- Carries a robot's wheel axle in a side wall and holds the gearbox behind it. Datum: the wall's inner face, outward positive, in mm.
- Wall: 4 thick, 56 bore with an O-ring recess on its inner face; clearance holes for four M5 on a 70 circle, at 45° to the vertical, and two M6 on a 72 circle, straight above and below the axle.
- Axle: 20 diameter, two 6204 bearings (47 × 14) centred at -15 and +20; a 25 × 40 × 7 seal outside them. The axle's flange starts at +36.
- Gearbox: face at -78, pilot 50, four M5 threads on the 70 circle.
- A 34 coupling turns from -72 to -26. Its clamp screws, 12 off the axis at -65 to -33, need a straight key from above.
- Load at +52: 590 N up, 470 N sideways at 175 below the axis; 60 N m of drive torque.
- Outdoors. 240 a year.

Bearing alignment decides the process. The part is turned from 6061 bar: the nose first, then every bore in one chucking held by that nose.

The sideways load gives 82 N m and the upright one 19. Over 35 mm between bearings, that puts 3.5 kN on the outer one, 20 mm beyond the wall's inner face. The nose there is 55.85 outside and 47 inside, and sees about 8 MPa. The same nose pilots the housing in the wall.

A 12 mm flange, 84 across, bears on the wall, and an 8 mm one meets the gearbox. Between them the body narrows to 56, so that four long M5 screws pass outside it, through both flanges into the gearbox. Two M6 threads hold the housing before the gearbox is on.

A shoulder stops the outer bearing and a circlip groove the inner one. A 40 × 10 window lets the key reach all the clamp screws. The surface is anodised.

CAD program (OpenSCAD, mm):

```openscad
/* Axle housing. Holds both axle bearings and the seal.
   z runs outward along the axle and x points up; the wall's inner face, the brief's datum, is at z = 206. */

$fn = 96;

CLEAR_M5 = 5.5;  // ISO 273 clearance hole
FRAME_T = 4;
LEAD_IN = 0.5;
PLAY = 0.04;
PILOT_PLAY = 0.15;
BEARING_FIT = 0.01;
HALF_W = 210;
WALL_Y = HALF_W - FRAME_T;
HOUSING_IN = 128;
HOUSING_OUT = 240;
HOUSING_D = 84;
NOSE_D = 56;
SERVO_BOLT_R = 35;
SERVO_PILOT = 50;  // 60 mm servo face
INNER_FLANGE_T = 8;
OUTER_FLANGE_T = 12;
AXLE_BEARING_D = 47;
AXLE_BEARING_W = 14;
AXLE_BEARING_Z = [184, 219];
AXLE_SEAL_D = 40;
COUPLING_Z = [134, 180];
PINCH_Y = 12;
PINCH_WINDOW = [40, 10];

AXLE_CLIP_Z = AXLE_BEARING_Z[0];
BEARING_STOP = AXLE_BEARING_Z[1] + AXLE_BEARING_W;
WAIST = [HOUSING_IN + INNER_FLANGE_T, WALL_Y - OUTER_FLANGE_T];
STUB_Z = (COUPLING_Z[0] + COUPLING_Z[1]) / 2;

c = LEAD_IN;
seat = AXLE_BEARING_D - BEARING_FIT;
nose = NOSE_D - PILOT_PLAY;

// The point at a distance from one corner towards another.
function along(from, to, distance) = from + (to - from) * distance / norm(to - from);

// Holes on a circle, that go down from z.
module holes(radius, count, z, d, depth, start = 45) {
    for (k = [0 : count - 1])
        rotate([0, 0, start + 360 * k / count])
            translate([radius, 0, z - depth])
                cylinder(d = d, h = depth);
}

// A body of revolution from the corners of its half section: [diameter, z], or [diameter, z, chamfer].
module turned(steps) {
    n = len(steps);
    corners = [for (s = steps) [s[0] / 2, s[1]]];
    rotate_extrude()
        polygon([
            for (k = [0 : n - 1])
                each len(steps[k]) > 2
                    ? [for (j = [(k + n - 1) % n, (k + 1) % n]) along(corners[k], corners[j], steps[k][2])]
                    : [corners[k]]
        ]);
}

// A round-ended slot along z, that goes out along x.
module slot(length, width, depth) {
    rotate([90, 0, 90])
        linear_extrude(depth)
            hull()
                for (side = [-1, 1])
                    translate([0, side * (length - width) / 2])
                        circle(d = width);
}

difference() {
    turned([
        [SERVO_PILOT + PLAY, HOUSING_IN, c],
        [HOUSING_D, HOUSING_IN, c],
        [HOUSING_D, WAIST[0]],
        [NOSE_D, WAIST[0]],
        [NOSE_D, WAIST[1]],
        [HOUSING_D, WAIST[1]],
        [HOUSING_D, WALL_Y, c],
        [nose, WALL_Y],
        [nose, HOUSING_OUT, 1],
        [AXLE_SEAL_D, HOUSING_OUT, c],
        [AXLE_SEAL_D, BEARING_STOP],
        [seat, BEARING_STOP],
        [seat, AXLE_CLIP_Z],
        [49.5, AXLE_CLIP_Z],
        [49.5, AXLE_CLIP_Z - 1.85],
        [seat, AXLE_CLIP_Z - 1.85],  // DIN 472 groove
        [seat, AXLE_CLIP_Z - 7, 1],
        [SERVO_PILOT + PLAY, AXLE_CLIP_Z - 7]
    ]);

    // reducer bolts
    holes(SERVO_BOLT_R, 4, HALF_W, CLEAR_M5, 100);

    // housing screws
    holes(SERVO_BOLT_R + 1, 2, HALF_W, 6, 25, start = 0);

    // pinch window
    translate([0, PINCH_Y, STUB_Z])
        slot(PINCH_WINDOW[0], PINCH_WINDOW[1], NOSE_D);
}
```
